A two-blade folding propeller has its blades between a hub below and this part above, which supports the upper ends of the pivot screws.

- Datum: the rotor's axis. The part lies on the hub's flat top, 30 mm in diameter.
- Pivot screws at (±28.5, 0) mm, with 5 mm shoulders. They must not rattle.
- M3 screws through the hub at (±10.5, 0) mm hold this part down.
- Two more hub screws at (0, ±10.5) mm, with 5.5 mm heads, must stay reachable from above.
- At 3,400 rpm each blade pulls outwards with 0.8 kN, of which 0.4 kN reaches this part. Lift tilts the pivots inwards at the top, with up to 0.85 kN.
- Balanced rotor, outdoors.
- 2,400 a year.

The load runs from pivot to pivot, so the cap is a straight bar with a round eye at each end. The eyes are 21 mm in diameter, and 10 mm radii blend them into the bar.

The bar is 15 mm wide. Its edges stop 0.25 mm short of the two outer hub screws' heads, so a key reaches them with the cap in place. Two 3.4 mm holes take the screws that hold it down, and a 12 × 6.4 mm slot lies between them.

Lift less blade pull leaves about 0.45 kN inwards at each pivot. Beside the slot that falls on 8.6 × 2.66 mm, or 20 MPa; in the pivot hole it gives 34 MPa of bearing pressure. Laser-cut 7075 sheet carries this easily. The pivot holes are reamed to 5 mm after cutting, since a laser-cut hole would let the screws rattle.

CAD program (build123d, mm):

```python
"""Hub cap."""

import math
from collections import namedtuple
from build123d import *

M3_CLEAR = 3.4
SHAFT_HEAD = (13, 2)
PIVOT_R = 28.5
PROP_PCD = 21
HUB_END_D = 21
CAP_T = 2.66
SHOULDER_D = 5
UP = (0, 0, 1)
DOWN = (0, 0, -1)
Bore = namedtuple("Bore", "at along d depth tap thread sink ream", defaults=(0, 0, 0, False))


def drill(bores):
    """Drilled, tapped and countersunk holes in the piece that is being built."""
    for b in bores:
        mouth = Plane(b.at, z_dir=b.along)
        add([Solid.make_cylinder(b.d / 2, b.depth, mouth), Solid.make_cone(b.d / 2, 0, 0.3 * b.d, mouth.offset(b.depth))], mode=Mode.SUBTRACT)
        if b.tap:
            add(Solid.make_cylinder(b.tap / 2, b.thread, mouth), mode=Mode.SUBTRACT)
        if b.sink:
            add(Solid.make_cone(b.sink / 2, 0, b.sink / 2, mouth), mode=Mode.SUBTRACT)


def polar(r, angle):
    return r * math.cos(math.radians(angle)), r * math.sin(math.radians(angle))


def ring_of(r, count, first=0):
    return [polar(r, first + 360 * k / count) for k in range(count)]


def discs(spots, d, on=Plane.XY):
    with BuildSketch(on) as face:
        with Locations(*spots):
            Circle(d / 2)
    return face.sketch


PROP_SPOTS = ring_of(PROP_PCD / 2, 4)
PIVOT_SPOTS = [(PIVOT_R, 0), (-PIVOT_R, 0)]
CAP_BORES = [Bore((*spot, CAP_T), DOWN, SHOULDER_D, CAP_T + 1, ream=True) for spot in PIVOT_SPOTS]


def cap_face():
    with BuildSketch() as face:
        Rectangle(2 * PIVOT_R, 15)
        add(discs(PIVOT_SPOTS, HUB_END_D))
        fillet(face.vertices().filter_by(lambda v: abs(v.X) < PIVOT_R - 1 and abs(v.Y) > 1), 10)
        add(discs(PROP_SPOTS[::2], M3_CLEAR), mode=Mode.SUBTRACT)  # two hub screws hold the cap down, the others stand beside it
        SlotOverall(SHAFT_HEAD[0] - 1, 6.4, mode=Mode.SUBTRACT)
    return face.sketch


face = cap_face()
thickness = CAP_T
bores = CAP_BORES

with BuildPart() as piece:
    extrude(face, thickness, dir=UP)
    drill(bores)

result = piece.part
```
